- Ties the two front posts of a half-round chest together below the lower drawer, and carries the front edge of the dust bottom.
- Datums: the chest's vertical axis, at the centre of the half circle, and the floor.
- The post axes stand at radius 421.3 mm, 43.5° either side of the middle. Each post offers a flat face 25 mm inboard of its axis, bored for two 10 × 40 dowels at radii 409 and 426, height 199.
- The case's outer face is at radius 447.
- Dust bottom: 4 mm thick, edge at radius 418.5, underside at 182. Its 3.5 × 16 screws sit at radius 408, at 0° and ±30°.
- The drawer front's lower edge passes at 234.
- Load: under 1 kg from the dust bottom, and the posts' pull when the chest is dragged.
- Painted-furniture look, heated bedroom, 1,500 a year.

Cut from a straight board, this rail would meet its dowels with the grain more than 40° off the joint. It is therefore laminated from twenty 2.5 mm maple veneers over a form, which makes it 50 mm deep with the grain following the bow into both ends. It is pressed over height, faced on both edges and trimmed to flat ends that sit on the posts.

It runs from 182 to 232 mm, leaving a 2 mm gap under the drawer front. A rebate 4 mm deep, cut out to radius 419, takes the dust bottom flush and leaves 28 mm of the rail at full height. The screw pilots are 2.5 mm and lie midway across the rebate, 11 mm from either side. The dowel holes are 21 mm deep, so each dowel has 1 mm to spare at its end.

The model, in CadQuery:

```python
"""Front bottom rail. Laminated, so that its grain follows the bow into the dowelled ends.

The z axis is the chest's; z = 0 is the rail's underside, 182 mm above the floor.
"""

from math import cos, radians, sin
import cadquery as cq

R = 447  # face of rails, borders and shut drawers
CASE_BOTTOM = 182
POST = 50
POST_ANGLE = 43.5
FRONT_HALF = POST_ANGLE  # half the angle from post to post
DECK_T = 4
DECK_R = 419
DECK_SCREW_R = 408
DECK_SCREW_ANGLES = (-30, 0, 30)
RAIL_DOWEL = (10, 40)
DOWEL_ROOM = 1
DOWEL_R, DOWEL_Z = (409, 426), 199
PANEL_PILOT = 2.5
PILOT_DEPTH = 20

half = radians(FRONT_HALF)
low, high = CASE_BOTTOM, 232
height = high - low

# the part of a ring between two spokes, its ends set back from them by half a post
apex, x, y = POST / 2 / sin(half), 2 * R * sin(half), 2 * R * cos(half)
wedge = (
    cq.Workplane("XY")
    .polyline([(0, -apex), (-x, -apex - y), (x, -apex - y)])
    .close()
    .extrude(height)
)
rail = cq.Workplane("XY").circle(R).circle(R - POST).extrude(height).intersect(wedge)

# rebate for the dust bottom
rail = rail.cut(cq.Workplane("XY").circle(DECK_R).extrude(DECK_T))
pilots = (
    cq.Workplane("XY", origin=(0, 0, DECK_T))
    .pushPoints([(DECK_SCREW_R * sin(radians(a)), -DECK_SCREW_R * cos(radians(a))) for a in DECK_SCREW_ANGLES])
    .circle(PANEL_PILOT / 2)
    .extrude(PILOT_DEPTH)
)
rail = rail.cut(pilots)

# dowel holes, square to the ends
d, length = RAIL_DOWEL
dowels = (
    cq.Workplane("YZ", origin=(-POST / 2, 0, DOWEL_Z - low))
    .pushPoints([(-r, 0) for r in DOWEL_R])
    .circle(d / 2)
    .extrude(length / 2 + DOWEL_ROOM, both=True)
    .rotate((0, 0, 0), (0, 0, 1), FRONT_HALF)
)
rail = rail.cut(dowels).cut(dowels.mirror("YZ"))

result = rail
```
